Each winding slot of a small 24 V motor needs a lining that keeps enamelled wire off the steel, 180,000 a year in all, in a winding that runs at 105 °C and reaches 145 °C for two seconds at a time. From the motor's axis, the slot's flat floor lies at 6.73 mm and is 2.77 mm wide; its two flanks, 4.2 mm long, open outward at 20° each to the slot's middle line, then turn square inward under 2.2 mm shoes to a 1.5 mm mouth that must stay open for winding, with 0.3 mm radii in the corners. The core is 8.4 mm high, and the plates on both its ends have recesses 0.4 mm deep round the slot to receive the lining.

Every tenth of a millimetre here is taken from the copper, so I want film, not a moulding. PEN polyester film 0.15 mm thick is ample for 24 V and stiff enough to push into the slot. It is cut on a steel-rule die and folded hot, so that it keeps its shape.

Four folds follow the slot: floor, flanks and two lips under the shoes. The lips are 2 mm wide and stop 0.2 mm short of the shoes' ends, which leaves the mouth clear. The folds' outer radius is 0.35 mm, a little more than the steel's 0.3 mm, so the film doesn't jam on the corners.

The liner is 9.1 mm high and stands 0.35 mm past each end of the core, into the recesses. That covers the steel's edge, where wire under tension would cut through first.

PEN film is class F, 155 °C over the long term, so the short peaks stay 10 °C below its limit. The commoner PET suits only about 130 °C, which they would pass. Ageing still has to be tested.

CAD program (CadQuery, mm):

```python
"""Slot liner."""

import math
import cadquery as cq

TEETH = 9
TOOTH_PITCH = 360 / TEETH
TOOTH_W = 2  # 1.3 T
ROOT_X = 6.8  # a tooth's root and its shoe, from the axis
SHOE_X = 11
LAMINATION_T = 0.35
LAMINATIONS = 24  # with the end lamination
STACK_H = LAMINATIONS * LAMINATION_T
LINER_T = 0.15
LINER_RADIUS = 0.2  # inside its folds
LINER_LIP = 2
LINER_LAP = 0.35  # past each end of the stack, into the end plates' rebates
LINER_H = STACK_H + 2 * LINER_LAP


def across_slot(x, y):
    """A point beside the tooth on +x, seen from the slot's middle line."""
    half = math.radians(TOOTH_PITCH / 2)
    return x * math.cos(half) + y * math.sin(half), y * math.cos(half) - x * math.sin(half)


def liner_corners(lining=0):
    """The liner's face across the slot, from lip to lip: the outer one, or one further in by lining."""
    half = math.radians(TOOTH_PITCH / 2)
    root = ROOT_X + lining * (1 - math.sin(half)) / math.cos(half)
    shoe, flank = SHOE_X - lining, TOOTH_W / 2 + lining
    side = [across_slot(shoe, TOOTH_W / 2 + LINER_LIP), across_slot(shoe, flank), across_slot(root, flank)]
    return side + [(x, -y) for x, y in reversed(side)]


def fillet_folds(body, corners, radius):
    """Rounds the upright edges at the corners between the lips' ends."""
    folds = [
        body.edges(cq.selectors.NearestToPointSelector((x, y, LINER_H / 2))).val()
        for x, y in corners[1:-1]
    ]
    return body.newObject(folds).fillet(radius)


outer, inner = liner_corners(), liner_corners(LINER_T)

liner = cq.Workplane("XY").polyline(outer + inner[::-1]).close().extrude(LINER_H)
liner = fillet_folds(liner, outer, LINER_RADIUS + LINER_T)
liner = fillet_folds(liner, inner, LINER_RADIUS)

result = liner
```
